Each pitch and roll joint in the legs of a small walking robot is driven on one side, and on the other side the link needs a free-running support: this part joins the link to its ball bearing. The link is a flat plate with a hole or notch up to 8.2 mm wide, and three or four 2.2 mm holes on a 16 mm circle for M2 screws. The bearing, 5 x 11 x 5 mm, lies with one side against that plate, and a fixed boss 6.8 mm across meets its inner ring from behind. Behind the plate there are 6.1 mm to the nearest fixed face, in a recess 23 mm across. The load is up to 135 N across the axis, on landing. A hundred a year are needed.

Depth is what is scarce. The bearing takes 5 of the 6.1 mm, and something must still stop it from leaving at the back. A part 5.8 mm thick leaves a lip of 0.8 mm behind the outer ring and 0.3 mm of running clearance. At the front the link's own plate shuts the bearing in, because its hole is smaller than the outer ring, so no retaining ring is needed.

It is turned from 6061-T6 bar, with seat and outside done in one chucking so that they run true to each other. The seat is 10.99 mm for a light press on the 11 mm ring. The lip opens to 9.6 mm, which passes the fixed boss and stays off the inner ring.

The outside is 22 mm, 0.5 mm clear of the recess all round. Four M2 threads go right through, with 1.5 mm of metal between them and the seat.

The model, in CadQuery:

```python
"""Idler. M7 seat for a 685 bearing, which the link's plate shuts in; four M2 on a 16 mm circle. z = 0 is the back of the lip; the plate lies on z = 5.8."""

import cadquery as cq

HORN_D = 22
BOLT_R = 8
BOLTS = [(BOLT_R, 0), (0, BOLT_R), (-BOLT_R, 0), (0, -BOLT_R)]
BEARING_W = 5
IDLER_T = 5.8
IDLER_SEAT_D = 10.99
IDLER_LIP_D = 9.6
IDLER_LEAD_IN = 0.8

r, seat, lip = HORN_D / 2, IDLER_SEAT_D / 2, IDLER_T - BEARING_W

result = (
    cq.Workplane("XZ")
    .polyline([
        (IDLER_LIP_D / 2, 0),
        (r, 0),
        (r, IDLER_T - IDLER_LEAD_IN),
        (r - IDLER_LEAD_IN, IDLER_T),
        (seat + 0.3, IDLER_T),
        (seat, IDLER_T - 0.3),
        (seat, lip),
        (IDLER_LIP_D / 2, lip),
    ])
    .close()
    .revolve(360, (0, 0), (0, 1))
    .faces(">Z")
    .workplane(origin=(0, 0, 0))
    .pushPoints(BOLTS)
    .hole(2)
)
```
